Design the bracket that leads a welding robot's process bundle off the back of its lower arm, at the start of the free loop round the elbow. The bundle is a 33.5 mm conduit with a laser fibre in it, and the fibre must not bend tighter than 200 mm.

The datum is the centre of a machined flat on the arm's back, about 60 mm wide and 96 mm along the arm. It has two M5 threads 36 mm apart, on a line 9° off the arm's length. The bundle is tied to the arm 144 mm below the datum, near that line, with its centre 35 mm out from the flat, and runs up the arm there. Hold it again further up, at least 100 mm out from the flat, in a bought clamp with two M4 threads 32 mm apart and its bore 22 mm above its base.

The swinging loop pulls up to 100 N in any direction. Spatter and dust are normal. We build 300 robots a year.

What matters here is the path of the fibre. The clamp sits on a leg bent 45° away from the arm, 140 mm along it, with its bore in line with the leg. Its centre is then 120 mm out from the flat and about 274 mm from the tie. An even 45° arc over that chord has R = 274 / (2 sin 22.5°) = 358 mm. The real curve is less even, and I estimate 213 mm at its tightest. Turning the bundle 90° over the same chord would need R 194, which is too tight.

The stay is one strip of DC01, laser cut and bent once. It is 44 mm wide and 4 mm thick. A 100 N pull gives up to 15.3 N m at the foot's upper screw, or 149 MPa across its hole, where DC01 usually yields at about 200; at 3 mm it would be about 265 MPa. One such pull does no harm, but the loop swings at every move. DC01 may have a tensile strength of only 270 MPa, and then stands about 135 in endless reversed bending, and less beside a hole. As drawn, the stay can crack there in time. Before it is made, the strip must become 6 mm S235, with screws 2 mm longer: that gives about 67 MPa, where S235 stands about 180.

The 60 mm foot takes two M5 screws in line, on the arm's own threads.

CAD program (FreeCAD, mm):

```python
"""Bundle stay. It leads the process bundle off the arm's back, into its loop round the elbow. Its clamp stands far enough out for the fibre to reach it on R 200 or more.
The origin is the middle of the foot's lower end, on the flat and 30 below the datum. x runs up the line of the arm's two threads, z away from the arm."""

import math
import FreeCAD as App
import Part
from FreeCAD import Vector

CLEAR = {3: 3.4, 4: 4.5, 5: 5.5, 6: 6.6, 8: 9, 10: 11, 12: 13.5, 16: 18}
STAY_PITCH = 36
STAY_W, STAY_T, STAY_LEGS, STAY_ANGLE, STAY_CLAMP_AT = 44, 4, (60, 150), 45, 140
STAY_R = STAY_T
CLAMP_PITCH = 32


def leg_places():
    """Where the underside of each leg begins, and how high above its end the bend's axis lies."""
    pivot = STAY_R + STAY_T
    bend = App.Placement(Vector(STAY_LEGS[0], 0, pivot), App.Rotation(Vector(0, 1, 0), -STAY_ANGLE))
    return [App.Placement(), bend * App.Placement(Vector(0, 0, -pivot), App.Rotation())], pivot


def on_bend(r, angle):
    a = math.radians(angle)
    return Vector(STAY_LEGS[0] + r * math.sin(a), -STAY_W / 2, pivot - r * math.cos(a))


def hole(leg, along, across, d):
    cylinder = Part.makeCylinder(d / 2, STAY_T + 1, Vector(along, across, -0.5))
    return cylinder.transformed(places[leg].toMatrix())


places, pivot = leg_places()

# Side profile, from the foot's lower end round to the clamp's end and back
low_start = Vector(0, -STAY_W / 2, 0)
top_start = Vector(0, -STAY_W / 2, STAY_T)
low_end = places[1].multVec(Vector(STAY_LEGS[1], -STAY_W / 2, 0))
top_end = places[1].multVec(Vector(STAY_LEGS[1], -STAY_W / 2, STAY_T))
outer = [on_bend(STAY_R + STAY_T, a) for a in (0, STAY_ANGLE / 2, STAY_ANGLE)]
inner = [on_bend(STAY_R, a) for a in (STAY_ANGLE, STAY_ANGLE / 2, 0)]

profile = Part.Wire([
    Part.LineSegment(low_start, outer[0]).toShape(),
    Part.Arc(*outer).toShape(),
    Part.LineSegment(outer[2], low_end).toShape(),
    Part.LineSegment(low_end, top_end).toShape(),
    Part.LineSegment(top_end, inner[0]).toShape(),
    Part.Arc(*inner).toShape(),
    Part.LineSegment(inner[2], top_start).toShape(),
    Part.LineSegment(top_start, low_start).toShape(),
])
piece = Part.Face(profile).extrude(Vector(0, STAY_W, 0))

for u in (STAY_PITCH / 2, -STAY_PITCH / 2):
    piece = piece.cut(hole(0, STAY_LEGS[0] / 2 + u, 0, CLEAR[5]))

# The screws of a clamp.
for v in (CLAMP_PITCH / 2, -CLAMP_PITCH / 2):
    piece = piece.cut(hole(1, STAY_CLAMP_AT, v, CLEAR[5]))

result = piece
Part.show(result)
```
